Thumb, index and ring finger of a prosthetic hand end in the same piece. It hinges on the segment behind it, is curled by a tendon and straightened by an elastic.

All sizes are from the hinge axis, x toward the tip, z to the back of the finger.
- The segment's tongue: 6.6 mm wide, nose radius 5.5 mm, bore 6.3 mm; its stop face is at x = 3, up to z = 7.4
- Swing: 0 to 90°, stopped at straight
- Hinge pin: 6 mm, keyed by a flat 2 mm from its axis, 15 mm long including an oblong head of 7.6 × 5.2 × 1.8 mm; it snaps in and must not protrude. Its split end has a core 1.8 mm wide between two leaves, which measure 5.2 mm across and reach 1.4 mm past the axis, away from the flat; the barbs on their last 1.3 mm measure 6.2 mm across
- Tendon: 0.9 mm line at z = −5.2, pulling up to 104 N; the thumb's runs round its anchor and back, doubling that
- Elastic: 1.3 mm cord at z = 5, about 3 N
- Both are tied by hand and replaceable
- Reach 40 to 48 mm; fingers are 21 mm apart
- 120 a year

A fork 15 mm wide straddles the tongue in a 7.2 mm slot, which leaves cheeks of 3.9 mm and takes the pin flush. The slot's upper lip, at x = 3, is the stop. The elastic crosses it in a notch that narrows to 2 mm there, to save stop area.

One pocket, 8.6 × 7 mm, goes right through, so both knots are tied in the open. A 3 mm square bar near the back takes the elastic. A 4 mm round bar below takes the tendon: 208 N on its 7 mm span, built in at both ends, bends it with 208 × 7 / 8 = 182 N mm, or 29 MPa. The tendon's groove is 2.6 mm wide, room for two lines side by side.

The end slopes down at 42° into a rounded pad 9.6 mm thick, so the finger hooks round what it holds; the reach is 43 mm.

I print it in PLA on its back. The pad then rises without support, and the cords pull along the layers.

The model, in build123d:

```python
"""Medium fingertip."""

from math import radians, sqrt, tan
from build123d import *

PLAY, RUN_PLAY, PUSH_PLAY = 0.4, 0.3, 0.2  # of pieces that pass; on a journal's diameter and at each side of a tongue; of a pin in its seat
LEAD_IN = 0.4
LUG_R = 7
RIM = -LUG_R  # underside of the finger
TONGUE_W = 6.6
TONGUE_R = 5.5
SLOT_W = TONGUE_W + 2 * RUN_PLAY
SLOT_DEPTH = LUG_R + PLAY
STOP = 3  # from a pivot to the shoulder that stops it at straight
PIN_D, WRIST_PIN_D = 6, 8
PIN_FLAT = {PIN_D: 2, WRIST_PIN_D: 2.2}  # from the axis to the flat that keys a pin and lies on the printer's bed
HEAD_W, HEAD_H, HEAD_PLAY = 7.6, 5.2, 0.3
FLUSH_HEAD = 1.8
LEAF_T = 0.9
LEAF_TOP = 1.4
LEAF_SUNK = 0.4
SLIT_W = 0.8
BARB_H = 0.5
BARB_CATCH = 0.35
BARB_L = 1.3
BARB_ROOM, END_PLAY = 1, 0.3  # the room at each side lets tweezers in to release the barbs
UNDER_EDGE = 1
TIP_W, TIP_TOP, CHEEK_R, KNEE_R = 15, 7, 3, 6
FORK_BARB_Y = BARB_L + END_PLAY - TIP_W / 2  # the face on which a pin catches in a fork
TIP_ROWS = [(-8, TIP_W, 2), (15, TIP_W, 2), (50, 13, 5.6)]  # x, width, radius of the upper edges
TIP_LENGTHS = {"short": 40.5, "medium": 43, "long": 46.5}
POCKET_X = {"short": 18, "medium": 18.5, "long": 20.5}
PAD_SLOPE, PAD_T, PAD_DROP, PAD_END_R, PAD_EDGE_R, PAD_L = 42, 9.6, 10.5, 5.6, 4.5, 38
POCKET_L, POCKET_W = 8.6, 7
BAR_W = 3
BAR_Z = TIP_TOP - BAR_W / 2
POST_D, POST_Z = 4, -2.7  # the lower bar, for the tendon
NOTCH_D, NOTCH_END = 4.2, 7.2
CORD_HOLE = 2
GROOVE_W = 2.6
ELASTIC_Z = 5
KEEPER_TOP = -5.6
KEEPER_R = 0.7


def across(y):
    """A sketch plane for side views (x, z) at that y; its normal points to -y."""
    return Plane.XZ.offset(-y)


SIDES = (Rot(0, 0, 0), Rot(0, 0, 180))
SHORT_PIN_TURN = SIDES[1] * Rot(0, 90, 0)


def pin_section(d, grow=0, head_d=None):
    """The D of a pin's shank, or of a round head on it, grown all round."""
    with BuildSketch() as section:
        Circle((head_d or d) / 2 + grow)
        with Locations((0, -PIN_FLAT[d] - grow)):
            Rectangle(3 * d, d, align=(Align.CENTER, Align.MAX), mode=Mode.SUBTRACT)
    return section.sketch


def head_section(grow=0, width=HEAD_W):
    """The oblong head of a digit's pin, grown all round."""
    with BuildSketch() as section:
        with Locations((0, -PIN_FLAT[PIN_D] - grow)):
            Rectangle(width + 2 * grow, HEAD_H + 2 * grow, align=(Align.CENTER, Align.MIN))
    return section.sketch


def core_half(d):
    return d / 2 - LEAF_SUNK - LEAF_T - SLIT_W


def snap_window(d, length):
    """The opening of the last wall, from y = 0 toward -y: its upper part holds the pin's core, and the barbs snap past its sides."""
    fit, ledge, step = PUSH_PLAY / 2, d / 2 - LEAF_SUNK + BARB_H - BARB_CATCH, LEAF_TOP + PUSH_PLAY
    with BuildPart() as tool:
        for y, grow in ((0, RUN_PLAY), (-RUN_PLAY, 0), (-length, 0)):
            half = [(ledge + grow, -PIN_FLAT[d] - fit - grow), (ledge + grow, step + grow),
                    (core_half(d) + fit + grow, step + grow), (core_half(d) + fit + grow, d / 2 + fit + grow)]
            with BuildSketch(across(y)):
                Polygon(*half, *[(-x, z) for x, z in half[::-1]], align=None)
        loft(ruled=True)
    return tool.part


def pin_seat(face_y, recess, wall_y, barb_y, room=4):
    """Room for a digit's pin that goes in toward -y at face_y: its head's recess, its bore, the last wall from wall_y on, and the room behind it."""
    with BuildPart() as tool:
        for y, lead in ((face_y - recess, 0), (face_y - LEAD_IN, 0), (face_y + 0.1, LEAD_IN), (face_y + room, LEAD_IN)):
            with BuildSketch(across(y)):
                add(head_section(HEAD_PLAY / 2 + lead))
        loft(ruled=True)
        with BuildSketch(across(face_y - recess)):
            add(pin_section(PIN_D, PUSH_PLAY / 2))
        extrude(amount=face_y - recess - wall_y)
        add(snap_window(PIN_D, wall_y - barb_y).moved(Pos(0, wall_y, 0)))
        with BuildSketch(across(barb_y)):
            add(head_section(HEAD_PLAY, PIN_D + 2 * (BARB_ROOM - HEAD_PLAY)))
        extrude(amount=room)
    return tool.part


def tongue_slot(way):
    """The slot of a fork, closed toward +x (way 1) or -x; the lip at its top is the stop."""
    slant = (TONGUE_R + RUN_PLAY) * sqrt(2)
    corners = [(-10, -10), (SLOT_DEPTH, -10), (SLOT_DEPTH, slant - SLOT_DEPTH), (STOP, slant - STOP), (STOP, 10), (-10, 10)]
    with BuildPart() as tool:
        with BuildSketch(Plane.XZ):
            Polygon(*[(way * x, z) for x, z in corners][::way], align=None)
        extrude(amount=SLOT_W / 2, both=True)
    return tool.part


def cord_path(points, bend_r=None):
    """Straight through two points, an arc through three, or straights with bends of that radius."""
    with BuildLine(mode=Mode.PRIVATE) as path:
        if bend_r:
            FilletPolyline(*points, radius=bend_r)
        elif len(points) == 2:
            Line(*points)
        else:
            ThreePointArc(*points)
    return path.wire()


def passage(*points, radius=CORD_HOLE / 2, bend_r=None):
    path = cord_path(points, bend_r)
    with BuildPart() as tool:
        with BuildSketch(Plane(path @ 0, z_dir=path % 0)):
            Circle(radius)
        sweep(path=path)
    return tool.part


size = "medium"

end = Plane(Location((TIP_LENGTHS[size] - PAD_T / 2, 0, -PAD_DROP), (0, PAD_SLOPE, 0)))
with BuildPart() as pad:
    with BuildSketch(end):
        with Locations((PAD_T / 2, 0)):
            RectangleRounded(PAD_L, TIP_W + 0.1, PAD_END_R, align=(Align.MAX, Align.CENTER))
    extrude(amount=PAD_T / 2, both=True)
    fillet(pad.edges().filter_by(end), PAD_EDGE_R)
with BuildPart() as tip:
    with BuildSketch(Plane.XZ) as side:
        with BuildLine():
            Polyline((0, RIM), (TIP_LENGTHS[size], RIM), (TIP_LENGTHS[size], TIP_TOP), (-LUG_R, TIP_TOP), (-LUG_R, 0))
            CenterArc((0, 0), LUG_R, 180, 90)
        make_face()
        fillet(side.vertices().group_by(Axis.Y)[-1].sort_by(Axis.X)[0], CHEEK_R)
    extrude(amount=TIP_W / 2, both=True)
    chamfer(tip.edges().filter_by(Axis.X).group_by(Axis.Z)[0], UNDER_EDGE)
    split(bisect_by=end, keep=Keep.BOTTOM)
    add(pad.part)
    for x, width, radius in TIP_ROWS:
        with BuildSketch(Plane.YZ.offset(x)):
            with Locations((0, TIP_TOP)):
                RectangleRounded(width, 40, radius, align=(Align.CENTER, Align.MAX))
    loft(ruled=True, mode=Mode.INTERSECT)
    # Round the knee between the back and the pad
    with BuildSketch(Plane.XZ):
        crown = end.from_local_coords((0, 0, PAD_T / 2))
        knee = crown.X - (TIP_TOP - crown.Z) / tan(radians(PAD_SLOPE))
        with BuildLine():
            arc = CenterArc((knee - KNEE_R * tan(radians(PAD_SLOPE / 2)), TIP_TOP - KNEE_R), KNEE_R + 0.05, 90 - PAD_SLOPE, PAD_SLOPE)
            Polyline(arc @ 1, (knee + 2, TIP_TOP + 4), arc @ 0)
        make_face()
    extrude(amount=TIP_W, both=True, mode=Mode.SUBTRACT)
    add(tongue_slot(1), mode=Mode.SUBTRACT)
    add(pin_seat(TIP_W / 2, FLUSH_HEAD, -SLOT_W / 2, FORK_BARB_Y).moved(SHORT_PIN_TURN), mode=Mode.SUBTRACT)
    # Notch for the elastic, narrow between the two stop faces, and the pocket with a bar for each cord
    with BuildSketch():
        notch = NOTCH_END - NOTCH_D / 2
        Polygon((STOP, CORD_HOLE / 2), (STOP, -CORD_HOLE / 2), (notch, -NOTCH_D / 2), (notch, NOTCH_D / 2), align=None)
        with BuildLine():
            end_arc = CenterArc((notch, 0), NOTCH_D / 2, -90, 180)
            Line(end_arc @ 1, end_arc @ 0)
        make_face()
        with Locations((POCKET_X[size], 0)):
            RectangleRounded(POCKET_L, POCKET_W, 0.6)
    extrude(amount=8, both=True, mode=Mode.SUBTRACT)
    with BuildSketch(Plane.XZ):
        with Locations((POCKET_X[size], BAR_Z)):
            RectangleRounded(BAR_W, BAR_W, 0.8)
        with Locations((POCKET_X[size], POST_Z)):
            Circle(POST_D / 2)
    extrude(amount=POCKET_W / 2, both=True)
    pocket = POCKET_X[size] - POCKET_L / 2 + 0.5
    add(passage((STOP + 0.5, 0, ELASTIC_Z), (pocket, 0, ELASTIC_Z)), mode=Mode.SUBTRACT)
    # The tendon's way widens toward the lower bar, so that a line can run round it and back
    with BuildSketch(Plane.XZ):
        Polygon((LUG_R, RIM), (pocket, RIM), (pocket, POST_Z + POST_D / 2), (LUG_R, KEEPER_TOP + CORD_HOLE), align=None)
        with Locations((SLOT_DEPTH, KEEPER_TOP)):
            RectangleRounded(pocket, 3, KEEPER_R, align=(Align.MIN, Align.MAX), mode=Mode.SUBTRACT)
    extrude(amount=GROOVE_W / 2, both=True, mode=Mode.SUBTRACT)

result = tip.part
```
